A rolling ruler shows how far it has travelled on a drum that joins its two wheels and turns with them. Positions are from the drum's mid-length, on its axis.

- One turn carries the ruler 60 mm.
- Each wheel is a black ABS cup with its mouth at 36 mm. Eight ribs inside, 15.92 mm across their crests, grip the drum's end. Shoulders at 43.5 mm stop it, reaching in to 15.1 mm across.
- The joint must carry 0.15 N m, the torque when a wheel skids under a 100 N lean.
- The reader looks down through a lens, past a sight line 10.2 mm above the axis that runs from -1.5 to 38.5 mm.
- Show travel in millimetres and sixteenths of an inch. The marks must not rub off, and the maker cannot print.
- The paper is 9.55 mm below the axis; the marks must stay off it.
- Mass: 10 g at most.

White ABS bonds to the ABS cups with solvent cement, and injection moulding puts the marks into the surface without printing.

The tube is 87 mm long, to reach both sets of shoulders. At 16 mm across it is 0.08 mm tight in the ribs and clears the paper by 1.55 mm. A solid bar would weigh 18 g. The bore is 13.6 mm at the ends and tapers toward the middle, so a core can leave from each side; this drum weighs 6 g.

A ring groove at 27.5 mm separates the scales, and all ticks stay clear of the cups. Sixty millimetre ticks stand 6 degrees apart and close on themselves. The sixteenths end at 2 5/16 in, because a turn is not a whole number of inches. Tick flanks open 49 degrees from the radius, so four mould parts, each forming a quarter of the scales, release them.

The model, in CadQuery:

```python
"""Drum. About the x axis, with the zero of both distance scales on top."""

import math
import cadquery as cq

INCH = 25.4
TICK_W, TICK_DEPTH = 0.35, 0.15
TICK_SECTION = (0, TICK_DEPTH), (-TICK_W, -TICK_DEPTH), (TICK_W, -TICK_DEPTH)
TURN = 60  # travel in one turn: six whole centimetres
WHEEL_W = 9.2
WHEEL_X = 36
ROLLER_WALL = 1.2
ROLLER_DRAFT = 0.6
FLOOR_T = 1  # thickness of the cup's floor
CUP_DEPTH = WHEEL_W - FLOOR_T
SHOULDER_H = 0.7
LAP = CUP_DEPTH - SHOULDER_H
DRUM_D, DRUM_L = 16, 2 * (WHEEL_X + LAP)
BORE_D = DRUM_D - 2 * ROLLER_WALL
DRUM_LINE_X, DRUM_LINE_GAP = 27.5, 0.7
DRUM_MM_TICKS = {10: 6, 5: 4, 1: 3}
DRUM_INCH_TICKS = {16: 7, 8: 5, 2: 3.2, 1: 2.3}


def tick_length(number, lengths):
    return next(length for every, length in lengths.items() if number % every == 0)


def groove(length):
    """An engraved line that runs along +x in an underside at z = 0."""
    return cq.Workplane("YZ").polyline(TICK_SECTION).close().extrude(length)


def drum_angle(travel):
    return 360 * travel / TURN


radius = DRUM_D / 2
waist = BORE_D / 2 - DRUM_L / 2 * math.tan(math.radians(ROLLER_DRAFT))
drum = (
    cq.Workplane("XY")
    .polyline([
        (-DRUM_L / 2, radius),
        (-DRUM_L / 2, BORE_D / 2),  # bore, drafted from both ends
        (0, waist),
        (DRUM_L / 2, BORE_D / 2),
        (DRUM_L / 2, radius),
    ])
    .close()
    .revolve(360, (0, 0, 0), (1, 0, 0))
)
line = (  # line between the two scales
    cq.Workplane("XY", origin=(DRUM_LINE_X, -radius, 0))
    .polyline(TICK_SECTION)
    .close()
    .revolve(360, (0, radius, 0), (1, radius, 0))
)

ticks = []
for mm in range(TURN):
    tick = (
        groove(tick_length(mm, DRUM_MM_TICKS))
        .rotate((0, 0, 0), (1, 0, 0), 180)
        .translate((DRUM_LINE_X + DRUM_LINE_GAP, 0, radius))
        .rotate((0, 0, 0), (1, 0, 0), -drum_angle(mm))
    )
    ticks.append(tick.val())
for n in range(int(TURN / INCH * 16) + 1):
    tick = (
        groove(tick_length(n, DRUM_INCH_TICKS))
        .rotate((0, 0, 0), (0, 1, 0), 180)
        .translate((DRUM_LINE_X - DRUM_LINE_GAP, 0, radius))
        .rotate((0, 0, 0), (1, 0, 0), -drum_angle(n * INCH / 16))
    )
    ticks.append(tick.val())

result = drum.cut(line).cut(cq.Compound.makeCompound(ticks))
```
